This part joins the short helper grip of a stovetop pressure cooker to the pot. Distances are from the pot's axis, heights from the hob.

- Pot wall: outer radius 111.5 mm, with two 4 mm holes at height 182.5, 12° either side of the handle's centreline.
- Lid: turns above the bracket; radius 125, lowest edge at height 197.5.
- Grip: slides on from outside. Its slot is 44.6 wide and 3.4 high, with its floor at height 234, and ends at 177.5. Its side walls begin at 162; nearer the pot it is open at both sides. Two grooves in the floor, 7.6 wide and 1 deep, lie 12 either side of centre.
- Two M4 × 10 screws come up through the grip at 169, 12 either side of centre, heads seated at height 227.
- The grip's inner face slopes down toward the pot at 59° from 153 out, at height 234.
- Load: 100 N upward at 175.
- Hot, wet, washed daily. 100,000 a year.

The bracket has to start low on the wall, pass under a turning lid and climb to a grip 234 mm up. I bend it from 3 mm 304 in a progressive die, which suits 100,000 a year.

Two feet, 20 mm wide, lie on the wall and take the rivets. From them the arm runs outward with its top at 195, 2.5 mm under the lid, then rises at 59° along the grip's inner face. A slot about 29 mm wide splits the slope into two legs that run straight into the feet.

The lift gives 100 × 62 = 6,200 N·mm at the foot bends. Two feet of 20 × 3 mm carry that at about 100 MPa. The rivets sit 6.5 mm below the top of the flat contact, so each is pulled with about 490 N, or 39 MPa.

The tang is 44 mm wide. Its M4 holes have collars drawn 1 mm down into the grip's grooves, which makes 4 mm of thread out of 3 mm sheet.

The model, in FreeCAD:

```python
"""Helper bracket."""

from math import copysign, cos, radians, sin, tan

import FreeCAD as App
import Part
from FreeCAD import Vector

BORE = 220
WALL = 1.5
POT_R = BORE / 2 + WALL
RIVET_HOLE = 4.2
ARM_T, ARM_Z, ARM_KNEE_X, ARM_FOOT_Z, ARM_ANGLE, ARM_SLOT = 3, 234, -152, 192, 59, 7
FOOT_ANGLE, FOOT_W, FOOT_ROUND, FOOT_Z, FOOT_RIVET_Z = 12, 20, 6, 175, 182.5
TANG_X = -177
TANG_W = 44
TANG_SCREWS = [(-169, 12), (-169, -12)]
TANG_COLLAR = 1
HELPER_X = (-184.5, -162)

ORIGIN = Vector(0, 0, 0)
X, Y, Z = Vector(1, 0, 0), Vector(0, 1, 0), Vector(0, 0, 1)


def outline(corners):
    """A face through corners (x, y) or (x, y, radius)."""
    points = [Vector(c[0], c[1], 0) for c in corners]
    bends = []
    for i, (x, y, *r) in enumerate(corners):
        p = points[i]
        if r:
            a = (points[i - 1] - p).normalize()
            b = (points[(i + 1) % len(points)] - p).normalize()
            half = a.getAngle(b) / 2
            reach = r[0] / tan(half)
            middle = p + (a + b).normalize() * (r[0] / sin(half) - r[0])
            bends.append((p + a * reach, middle, p + b * reach))
        else:
            bends.append((p,))
    edges = []
    for i, bend in enumerate(bends):
        edges.append(Part.LineSegment(bends[i - 1][-1], bend[0]).toShape())
        if len(bend) == 3:
            edges.append(Part.Arc(*bend).toShape())
    return Part.Face(Part.Wire(edges))


def beside(line, t):
    """The line that runs t to the left of the given one."""
    ways = [Vector(b[0] - a[0], b[1] - a[1], 0).normalize() for a, b in zip(line, line[1:])]
    moved = []
    for corner, a, b in zip(line, ways[:1] + ways, ways + ways[-1:]):
        p = Vector(corner[0], corner[1], 0) + Vector(-a.y - b.y, a.x + b.x, 0) * (t / (1 + a.dot(b)))
        moved.append((p.x, p.y, *(r - t * copysign(1, a.cross(b).z) for r in corner[2:])))
    return moved


def sheet(line, t):
    """The corners of a sheet's section, t thick to the left of the line."""
    return line + beside(line, t)[::-1]


def both_sides(half):
    """The corners of an outline that is symmetric about x."""
    return half + [(x, -y, *r) for x, y, *r in half[::-1]]


def polar(r, angle, aside=0):
    a = radians(angle)
    return r * cos(a) - aside * sin(a), r * sin(a) + aside * cos(a)


def across(corners, width=200):
    """A side view, drawn out evenly to both sides."""
    face = outline(corners).rotated(ORIGIN, X, 90)
    return face.translated(Y * (-width / 2)).extrude(Y * width)


ARM_HEEL_X = ARM_KNEE_X + (ARM_Z - ARM_FOOT_Z) / tan(radians(ARM_ANGLE))
FOOT_ROOT = POT_R + 2 * ARM_T
LEG_OUT, LEG_IN = (polar(FOOT_ROOT, 180 - FOOT_ANGLE, s * FOOT_W / 2) for s in (-1, 1))

t = ARM_T
arm = across(sheet([(TANG_X, ARM_Z), (ARM_KNEE_X, ARM_Z, t), (ARM_HEEL_X, ARM_FOOT_Z, 2 * t), (-BORE / 2, ARM_FOOT_Z)], t))
plan = (
    outline(both_sides([(TANG_X, TANG_W / 2, 3), (HELPER_X[1], TANG_W / 2), (HELPER_X[1], LEG_OUT[1], 2), LEG_OUT, LEG_IN]))
    .translated(Z * ARM_FOOT_Z)
    .extrude(Z * 50)
)
slot = (
    outline(both_sides([(ARM_SLOT, LEG_IN[1], 2), (80, LEG_IN[1])]))  # the slot runs out between the feet
    .translated(Z * -20)
    .extrude(Z * 40)
    .rotated(ORIGIN, Y, ARM_ANGLE)
    .translated(Vector(ARM_KNEE_X, 0, ARM_Z))
)
arm = arm.common(plan).cut(slot)

rivet = Part.makeCylinder(RIVET_HOLE / 2, t, Vector(POT_R, 0, FOOT_RIVET_Z), X)
foot = across(sheet([(FOOT_ROOT + 0.01, ARM_FOOT_Z + t), (POT_R, ARM_FOOT_Z + t, 2 * t), (POT_R, FOOT_Z)], t), FOOT_W)
toes = [e for e in foot.Edges if e.BoundBox.ZMax < FOOT_Z + 0.1 and e.BoundBox.YLength < 0.1]
foot = foot.makeFillet(FOOT_ROUND, toes).cut(rivet)
for angle in (180 - FOOT_ANGLE, 180 + FOOT_ANGLE):
    arm = arm.fuse(foot.rotated(ORIGIN, Z, angle))

# drawn collars, M4
for x, y in TANG_SCREWS:
    base = Vector(x, y, ARM_Z - TANG_COLLAR)
    arm = arm.fuse(Part.makeCylinder((4 + t) / 2, 2 * TANG_COLLAR, base))
    arm = arm.cut(Part.makeCylinder(4 / 2, TANG_COLLAR + t, base))

result = arm.removeSplitter()
Part.show(result)
```
